We need something to carry the battery under a mobile robot's chassis, 200 a year. The battery is 330 × 175 × 130 mm, with its lower edges rounded to 3 mm, and weighs 8 kg.

Take the chassis plate's underside as z = 0 and the centre of its 330.8 × 175.8 mm opening as x = y = 0. The battery's underside must lie at z = −100, so that it stands up through the opening. A padded strap on top of the plate holds it down. The plate has four M4 threads at x = ±120, y = ±99. The battery's plug enters its +x end, 50 to 70 mm above its underside, and must stay reachable.

The floor is at z = −157; keep 45 mm clear of it. Sideways there is room to y = ±120.

Jolts can triple the battery's weight. One technician, working from below, must be able to let the battery down to the floor and slide it away.

The battery has to leave downward, so I hang it in an open tub that screws on from below with four M4 screws.

It is laser cut and bent from 1.9 mm S235. Two flanges reach out to y = ±105 and lie against the plate. The inside is 330.8 × 175.8 mm, the same as the opening, which leaves 0.4 mm round the battery: enough to slide, too little to rattle far.

The long sides run the full height because they carry the load to the flanges. The ends carry nothing, so they turn up only 30 mm. That stops the battery lengthwise and stays well below its plug. The corners are left open and need no welding.

At three times its weight the battery puts 240 N on the floor. Over a 176 mm span that is 5.3 N m on a 319 mm wide sheet, about 28 MPa. The tub's underside lies 55 mm above the ground.

CAD program (build123d, mm):

```python
"""Battery tub. Screwed on from below: to change the battery, its plug is pulled from the +x end, and the tub is let down to the floor and drawn out toward -x.
Here z = 0 is the floor, and the plate's underside is z = 157."""

from build123d import *

CLEAR = {2: 2.4, 2.5: 2.9, 3: 3.4, 4: 4.5, 5: 5.5, 6: 6.6, 8: 9, 10: 11}  # ISO 273
SHEET = 1.9
CHASSIS_Z = 157
TUB_L = 334.6
TUB_W = 179.6
TUB_Z = 55
TUB_FLANGE = 105
TUB_SCREWS = [(x, y) for x in (-120, 120) for y in (-99, 99)]
DOWN = (Align.CENTER, Align.CENTER, Align.MAX)
CUT = Mode.SUBTRACT
FLIP = Rot(180, 0, 0)
HOME = Location()


def level(points, z, down=False):
    return [Pos(x, y, z) * (FLIP if down else HOME) for x, y in points]


def outline(points, plane=Plane.XY):
    """A polygon of (x, y) or (x, y, corner radius)."""
    with BuildSketch(plane) as sketch:
        Polygon(*[p[:2] for p in points], align=None)
        for p in points:
            if len(p) > 2:
                fillet(sketch.vertices().sort_by_distance((*p[:2], 0))[0], p[2])
    return sketch.sketch


def folded(points, t, radius, plane=Plane.XY):
    """The section of a bent sheet: it lies to the left of the line through the points, with one inside radius."""
    spots = [Vector(*p) for p in points]
    ways = [(b - a).normalized() for a, b in zip(spots, spots[1:])]
    near, far = [], []
    for spot, before, after in zip(spots, [ways[0], *ways], [*ways, ways[-1]]):
        across = spot + Vector(0, 0, 1).cross(before + after) * (t / (1 + before.dot(after)))
        turn = before.cross(after).Z
        radii = [(), ()] if abs(turn) < 1e-6 else [(radius + t,), (radius,)][::1 if turn > 0 else -1]
        near.append((spot.X, spot.Y, *radii[0]))
        far.append((across.X, across.Y, *radii[1]))
    return outline(near + far[::-1], plane)


def drill(places, d, depth):
    with Locations(*places):
        Cylinder(d / 2, depth, align=DOWN, mode=CUT)


half = [(TUB_W / 2, TUB_Z), (TUB_W / 2, CHASSIS_Z - SHEET), (TUB_FLANGE, CHASSIS_Z - SHEET)]
with BuildPart() as tub:
    extrude(folded([*[(-y, z) for y, z in half[::-1]], *half], SHEET, 2, Plane.YZ), TUB_L / 2 - 8, both=True)
    extrude(folded([(-TUB_L / 2, TUB_Z + 30), (-TUB_L / 2, TUB_Z), (TUB_L / 2, TUB_Z), (TUB_L / 2, TUB_Z + 30)], SHEET, 2, Plane.XZ), TUB_W / 2 - 8, both=True)
    drill(level(TUB_SCREWS, CHASSIS_Z), CLEAR[4], SHEET)

result = tub.part
```
